- Joins the head of a gantry column to the long beam that hangs in front of it. 60 a year.
- Datum: the pad's middle, x along the beam, y up.
- Behind: the column's head, a welded box 540 wide outside in 6.35 mm plate, from y = -260 to +270.
- In front: a flat steel frame on the beam, 22 thick, with M20 threads at x = ±330 and y = ±65 and ±195. Its lower edge is at y = -228.
- A bar 300 long, 40 high and 16 thick, with its top at y = -228, must carry the beam while it is being fixed.
- Worst load: 35 kN down and 20 kN m tipping the beam forward.
- Three pads hold one straight beam, so their faces must lie in one plane despite welding distortion. The beam needs a little sideways adjustment.

The tipping moment sets the thickness. Turning about the lower edge, it pulls each top screw with 20 kN m × 423 / 585 000 mm² ≈ 14.5 kN. That screw stands 60 mm outside the column's wall, so a strip 130 wide and 22 thick sees about 83 MPa. S355 takes that easily.

I cut the pad from 25.4 mm plate, 760 × 540, and weld it on before facing it to 22, as the weld would pull a finished face out of flat. A strip 42 high along the bottom keeps its full thickness: the ledge is welded there, and the beam's frame doesn't touch it. The ledge takes the beam's weight but can't keep it from tipping: it reaches 19 mm out from the faced pad, and the beam's middle hangs 172 mm out. The beam must stay slung from the crane until all its screws are tight. The 760 width puts all eight screws outside the column, where a wrench reaches them from behind. Their holes are 24 mm, which lets the beam shift 2 mm each way. A 400 × 340 window with 40 mm corners leaves a frame to bear on and less area to face.

CAD program (FreeCAD, mm):

```python
"""Head pad. Faced once the column is welded, but for the land under the ledge."""

import FreeCAD as App
import Part
from FreeCAD import Vector

T25 = 25.4
PAD_T = 22
PAD_W, PAD_H, PAD_WINDOW, PAD_HOLE = 760, 540, (400, 340), 24  # bolted joint of head and beam
PAD_BOLTS = [(x, y) for x in (-330, 330) for y in (-195, -65, 65, 195)]
LEDGE_AT = -228


def holes(part, points, d, z0, z1):
    """Takes holes of diameter d out of the part, from z0 to z1."""
    return part.cut([Part.makeCylinder(d / 2, abs(z1 - z0), Vector(x, y, min(z0, z1))) for x, y in points])


def block(x0, x1, y0, y1, z0, z1):
    return Part.makeBox(abs(x1 - x0), abs(y1 - y0), abs(z1 - z0),
                        Vector(min(x0, x1), min(y0, y1), min(z0, z1)))


pad = block(-PAD_W / 2, PAD_W / 2, -PAD_H / 2, PAD_H / 2, 0, PAD_T)
window = block(-PAD_WINDOW[0] / 2, PAD_WINDOW[0] / 2, -PAD_WINDOW[1] / 2, PAD_WINDOW[1] / 2, 0, PAD_T)
corners = [e for e in window.Edges if e.BoundBox.ZLength > PAD_T / 2]
pad = pad.cut(window.makeFillet(40, corners))
pad = pad.fuse(block(-PAD_W / 2, PAD_W / 2, -PAD_H / 2, LEDGE_AT, PAD_T, T25)).removeSplitter()
pad = holes(pad, PAD_BOLTS, PAD_HOLE, 0, PAD_T)

result = pad
Part.show(result)
```
